The control cabinet of a kitchen machine needs its front, roof and back. Datum: floor (z), front face (y), and the face toward the cooking bay (x, outward), in mm.

- A wall closes the bay side. A screwed cover, 1.2 thick, closes the other, with its outer face at x 350. Cabinet y 0 to 900, z 100 to 1,230.
- Front, centred at x 180: screen recess 264 wide, z 906 to 1,175; door 256 × 368, middle at z 364; three 22 mm controls, 108 apart, at z 826. The outermost has a key on top.
- Back: M40 gland at x 275, z 470; switch box 84 × 150 at x 275, z 1,030, screws 102 × 160; two 120 mm fans at x 118 and 242, z 290; splash hood screws at x 36 and 324, z 198 and 338.
- Hosed down daily; 200 needed a year.

Joints on a hosed cabinet are leaks and weld time, so front, roof and back are one strip of 1.5 mm 304 stainless with two bends. Laser cutting makes every opening in the flat, and a brake folds it. The price is a blank of about 3.15 m, longer than a 3 m sheet.

Along the cover side each face carries a 22 mm flange, folded inward and mitred at the corners. It stiffens the long free edges and takes 21 cover screws in 3.3 mm pilot holes. The flange's face lies at x 348.8, so the 1.2 mm cover ends at 350. To clear the roof's bends, the flanges are cut to stop 4 mm short of each roof corner. Left so, they would leave a hole of about 3 × 7 mm between strip and cover, through which the hose reaches the electrics. Both corners, mitres included, are therefore welded shut after folding, ground flush with the flange's face and rounded like the bends. The program shows them welded.

The door opening is 260 × 372, which leaves 2 mm all round. Control holes are 22.3 mm, and the outermost has a notch above it so the button cannot turn. The fans blow through slots 6 mm wide that keep fingers out. The switch box gets 0.5 mm of play each side.

The part in CadQuery (millimetres):

```python
"""Cabinet wrap.

Here x = 0 is the middle of the cooking bay, and the cabinet lies on the negative side:
x here = -355 - x in the brief. y and z are as in the brief.
"""

import math
import cadquery as cq

SHEET, COVER = 1.5, 1.2  # welded skins, removable covers
BAY = 355
CABINET_W = 350
DEPTH = 900
LEFT = -BAY - CABINET_W
SKIRT = 100
CABINET_TOP = 1230
COVER_PILOT = 3.3


def spread(first, last, count):
    return [first + (last - first) * k / (count - 1) for k in range(count)]


RETURN, SCREW_INSET = 22, 12
CABINET_MID = -BAY - CABINET_W / 2 - 5  # middle of recess, controls and door
RECESS_W = 264
RECESS_Z0 = 906
RECESS_Z1 = 1175
BUTTON_Z, BUTTON_PITCH, BUTTON_HOLE = 826, 108, 22.3  # IEC 60947-5-1 panel hole
DOOR_W = 260
DOOR_Z0 = 178
DOOR_Z1 = 550
GLAND_X, GLAND_Z, GLAND_HOLE = -630, 470, 40.2  # M40 gland for a cord H07RN-F 5G10
BREAKER_Z, BREAKER_BOX, BREAKER_SCREWS = 1030, (84, 150, 49), (102, 160)  # the main switch, worked from outside the back wall
EXHAUST_Z, EXHAUST_PITCH, FAN_PITCH = 290, 124, 105  # two fans in the back wall
EXHAUST_X = [CABINET_MID + side * EXHAUST_PITCH / 2 for side in (-1, 1)]
SPLASH_W = 266
SPLASH_DROP = 22

CABINET_SCREWS = [  # left side
    (y, z)
    for y in (SCREW_INSET, DEPTH - SCREW_INSET)
    for z in spread(SKIRT + 140, CABINET_TOP - SCREW_INSET - 140, 7)
] + [(y, CABINET_TOP - SCREW_INSET) for y in spread(SCREW_INSET + 18, DEPTH - SCREW_INSET - 18, 7)]


def block(inset, radius):
    """The cabinet's envelope, moved in by inset, with round edges at its left side and top corners."""
    x0 = LEFT + COVER + inset
    return (
        cq.Workplane("XY", origin=(x0, inset, SKIRT))
        .box(-BAY - x0, DEPTH - 2 * inset, CABINET_TOP - inset - SKIRT, centered=False)
        .edges("(<X and (not <Z)) or (|X and >Z)")
        .fillet(radius)
    )


# Front, top and back in one strip, with a flange along each for the side cover
cabinet = block(0, 2 * SHEET).cut(block(SHEET, SHEET))
cabinet = (
    cabinet.copyWorkplane(cq.Workplane("YZ", origin=(LEFT + COVER, 0, 0)))
    .moveTo(RETURN, SKIRT)
    .rect(DEPTH - 2 * RETURN, CABINET_TOP - RETURN - SKIRT, centered=False)
    .cutBlind(SHEET)
    .pushPoints(CABINET_SCREWS)
    .circle(COVER_PILOT / 2)
    .cutBlind(SHEET)
)

# recess, door and buttons
door = (
    cq.Workplane("XZ")
    .center(CABINET_MID, (DOOR_Z0 + DOOR_Z1) / 2)
    .rect(DOOR_W, DOOR_Z1 - DOOR_Z0)
    .extrude(-SHEET)
    .edges("|Y")
    .fillet(2)
)
cabinet = (
    cabinet.cut(door)
    .copyWorkplane(cq.Workplane("XZ"))
    .pushPoints([(CABINET_MID, (RECESS_Z0 + RECESS_Z1) / 2)])
    .rect(RECESS_W, RECESS_Z1 - RECESS_Z0)
    .cutBlind(-SHEET)
    .pushPoints([(CABINET_MID + k * BUTTON_PITCH, BUTTON_Z) for k in (-1, 0, 1)])
    .circle(BUTTON_HOLE / 2)
    .cutBlind(-SHEET)
    .pushPoints([(CABINET_MID - BUTTON_PITCH, BUTTON_Z + 13 / 2)])  # notch for the start button's key
    .rect(3.2, 13)
    .cutBlind(-SHEET)
)

# supply gland, main switch and exhaust
cabinet = (
    cabinet.copyWorkplane(cq.Workplane("XZ", origin=(GLAND_X, DEPTH, BREAKER_Z)))
    .rect(BREAKER_BOX[0] + 1, BREAKER_BOX[1] + 1)
    .cutBlind(SHEET)
    .rarray(*BREAKER_SCREWS, 2, 2)
    .circle(COVER_PILOT / 2)
    .cutBlind(SHEET)
    .pushPoints([(0, GLAND_Z - BREAKER_Z)])
    .circle(GLAND_HOLE / 2)
    .cutBlind(SHEET)
)

# the slots and screw holes of the 120 fans
for x in EXHAUST_X:
    cabinet = (
        cabinet.copyWorkplane(cq.Workplane("XZ", origin=(x, DEPTH, EXHAUST_Z)))
        .rarray(FAN_PITCH, FAN_PITCH, 2, 2)
        .circle(3)
        .cutBlind(SHEET)
    )
    for row in range(-4, 5):
        cabinet = (
            cabinet.pushPoints([(0, 11 * row)])
            .slot2D(2 * round(math.sqrt(56 ** 2 - (11 * row) ** 2)), 6)
            .cutBlind(SHEET)
        )

# screws of the splash cover
cabinet = (
    cabinet.copyWorkplane(cq.Workplane("XZ", origin=(CABINET_MID, DEPTH, EXHAUST_Z - SPLASH_DROP)))
    .rarray(SPLASH_W + 2 * 11, 2 * 70, 2, 2)
    .circle(COVER_PILOT / 2)
    .cutBlind(SHEET)
)

result = cabinet
```
